- Slides on a spinning governor and works a fixed switch arm. 1,500,000 a year.
- Axial sizes from the rotor core's middle, at rest. It moves 4.8 mm toward the core at speed.
- Guide: rounded square, 17.5 mm with 4.5 mm corners at 15.3 mm, narrowing by 0.5° a side away from the core. The sleeve must turn with it.
- Stop: two ribs along the guide, 8.2 to 10.7 mm from the axis, meet the sleeve's foot, which rests at 34 mm.
- Two levers push it through round-ended fingers, 3 mm thick: centres at 38.4 mm, 14.3 mm either side of the axis, in pairs 14 mm apart.
- The arm's rounded toe rubs at 48 mm, 19.5 mm from the axis, until about 1,350 rpm. At assembly it comes along the shaft, with the end shield, and meets the sleeve face on.
- Pivot posts reach 39.5 mm. At speed the levers' corners rise to 42 mm, outside 24 mm radius.

The arm rubs on this part at every start and the guide slides inside it, so I mould it in plain PA6, which slides without grease; both of them hold glass fibre, so its wear is to be tested.

A 46 mm disc, 2 mm thick, meets the arm. Its flat reaches 21 mm radius, past the toe at 19.5 mm, so an arm that comes face on lands on the flat. The bevelled rim would lead on only a toe that came from the side. A larger disc would meet the levers' corners at speed. Its underside then stands at 41.2 mm, 1.7 mm above the posts.

The body is a 22 mm rounded square, wide enough to land on the base's ribs. Its bore is 17.5 mm at the foot with the guide's own draft, so there is 0.2 to 0.3 mm of play and it can't turn.

Two ribs, 14 mm apart, stick out to 15.4 mm each side. Slots 3.3 mm high through them take the 3 mm fingers, so the levers both push the sleeve out and draw it back.

The part in FreeCAD (millimetres):

```python
"""Governor sleeve."""

import math

import FreeCAD as App
import Part
from FreeCAD import Vector

FINE_DRAFT = 0.5
PIVOT_Z = 36
FINGER_R = 1.5
STROKE = 4.8
LEVER_T = 1
LEVER_W = 15
GUIDE = 17.5
GUIDE_R = 4.5
SLEEVE_W, SLEEVE_FROM, SLEEVE_TO, DISC_D, DISC_T, RIB_X, RIB_T = 22, 34, 48, 46, 2, 15.3, 2.5


def rectangle(length, width, y, z):
    a, b = length / 2, width / 2
    return Part.makePolygon([
        Vector(-a, y - b, z),
        Vector(a, y - b, z),
        Vector(a, y + b, z),
        Vector(-a, y + b, z),
        Vector(-a, y - b, z),
    ])


def rounded_square(width, radius, z):
    c = width / 2 - radius
    arcs = [
        Part.makeCircle(radius, Vector(x, y, z), Vector(0, 0, 1), angle, angle + 90)
        for x, y, angle in [(c, c, 0), (-c, c, 90), (-c, -c, 180), (c, -c, 270)]
    ]
    edges = []
    for i, arc in enumerate(arcs):
        before = arcs[i - 1]
        start = before.valueAt(before.LastParameter)
        edges += [Part.makeLine(start, arc.valueAt(arc.FirstParameter)), arc]
    return Part.Wire(edges)


SEAT_Z, SEAT_H = PIVOT_Z + STROKE / 2, 2 * FINGER_R + 0.3

under = SLEEVE_TO - DISC_T
inset = (under - SLEEVE_FROM) * math.tan(math.radians(FINE_DRAFT))
rib_l = 2 * RIB_X + 0.2
ribs = [
    Part.makeLoft([
        rectangle(rib_l - 2 * inset, RIB_T - 2 * inset, y, SLEEVE_FROM),
        rectangle(rib_l, RIB_T, y, under),
    ], True, True)
    for y in (-(LEVER_W - LEVER_T) / 2, (LEVER_W - LEVER_T) / 2)
]
seats = [  # seats for the levers' fingers
    Part.makeBox(10, SLEEVE_W, SEAT_H, Vector(x, -SLEEVE_W / 2, SEAT_Z - SEAT_H / 2))
    for x in (SLEEVE_W / 2, -SLEEVE_W / 2 - 10)
]
body = Part.makeLoft([
    rounded_square(SLEEVE_W - 2 * inset, 6 - inset, SLEEVE_FROM),
    rounded_square(SLEEVE_W, 6, under),
], True, True)
profile = Part.makePolygon([
    Vector(0, 0, under),
    Vector(DISC_D / 2, 0, under),
    Vector(DISC_D / 2 - 0.02, 0, under + 0.8),
    Vector(DISC_D / 2 - 2, 0, SLEEVE_TO),  # the bevel would lead on an arm that came from the side
    Vector(0, 0, SLEEVE_TO),
    Vector(0, 0, under),
])
disc = Part.Face(profile).revolve(Vector(0, 0, 0), Vector(0, 0, 1), 360)
guide_inset = (SLEEVE_TO - SLEEVE_FROM) * math.tan(math.radians(FINE_DRAFT))
guide = Part.makeLoft([
    rounded_square(GUIDE, GUIDE_R, SLEEVE_FROM),  # the guide's draft gives it 0.3 of play
    rounded_square(GUIDE - 2 * guide_inset, GUIDE_R - guide_inset, SLEEVE_TO),
], True, True)

result = ribs[0].fuse(ribs[1]).cut(seats).fuse(body).fuse(disc).cut(guide).removeSplitter()
Part.show(result)
```
